A small servo motor in a robot's wrist drives a toothed belt, and this piece holds the motor and lets the belt be tightened. Datum: the motor's axis and the machined floor of the aluminium fork that it stands on. The motor goes in through a window of 48 × 44 mm and hangs below, its face level with the floor. Its flange is 40 mm square and 6 mm thick, with a pilot 30 mm across and 2.5 mm high, and clearance holes for M4 on a 46 mm circle at 45°. The fork has two M4 threads, 30 mm either side of the axis, along the window's long way; the belt pulls roughly along that line. Each robot has two such motors; behind one of them, on the side away from the belt's pull, a wall of the fork stands 37 mm from the axis. The pulley starts 6 mm above the floor and the belt runs from 9.2 mm up. Motor torque is 0.32 N m, 0.8 at peak. Dry and closed in. 200 a year.

There are only 6 mm between floor and pulley, and the motor's screws have to find thread in this piece. Steel gives M4 a sound thread in 4 mm, so I take 4 mm S235, laser cut, tapped and zinc plated. It leaves 2 mm under the pulley.

The plate is 70 × 46 mm and bridges the window. A 30.3 mm hole takes the motor's pilot. Two screws on one diagonal are enough: at peak the torque puts 0.8 / 0.046 = 17 N on each.

For the belt, the fork's screws pass through slots 4.5 mm wide that allow 1.5 mm each way along the line of pull. The wall behind one of the motors sets the plate's length: at 73 mm it would end 36.5 mm from the axis and meet the wall after 0.5 mm, 1 mm short of the travel that tightens the belt. At 70 mm, 35 mm each side of the axis, it leaves 0.5 mm to the wall at full travel. Only 1.25 mm of steel would then stand beyond closed slots, so they run out through the ends. Even at full travel the screw nearer its end of the plate is 3.5 mm from the edge, so its 7 mm head still lies on the steel. Cap screw heads of M4 are 4 mm high and end 8 mm above the floor, so the belt passes over them with just over 1 mm to spare.

CAD program (CadQuery, mm):

```python
"""Wrist motor plate. Slots, open at the ends, let the belt be tensioned."""

import cadquery as cq

CLEAR = {3: 3.4, 4: 4.5, 5: 5.5, 6: 6.6, 8: 9, 10: 11, 12: 13.5, 16: 17.5, 20: 22}  # ISO 273 medium

SERVO_40 = {"pilot": 30, "circle": 46, "screw": 4}
WRIST_PLATE_PITCH = 27
WRIST_PLATE_T = 4

# From 1.5 inside the fork's screws out through the ends
slot_start = WRIST_PLATE_PITCH + 3 - 1.5
slot_end = 40
slot_middle = (slot_start + slot_end) / 2

plate = (
    cq.Workplane("XY")
    .box(70, 46, WRIST_PLATE_T, centered=(True, True, False))  # clears the wall behind one motor at full travel
    .edges("|Z")
    .fillet(6)
    .faces(">Z")
    .workplane(origin=(0, 0, 0))
    .hole(SERVO_40["pilot"] + 0.3)
    .polarArray(SERVO_40["circle"] / 2, 45, 360, 2)
    .hole(SERVO_40["screw"])
    .pushPoints([(-slot_middle, 0), (slot_middle, 0)])
    .slot2D(slot_end - slot_start + CLEAR[4], CLEAR[4])
    .cutThruAll()
)

result = plate
```
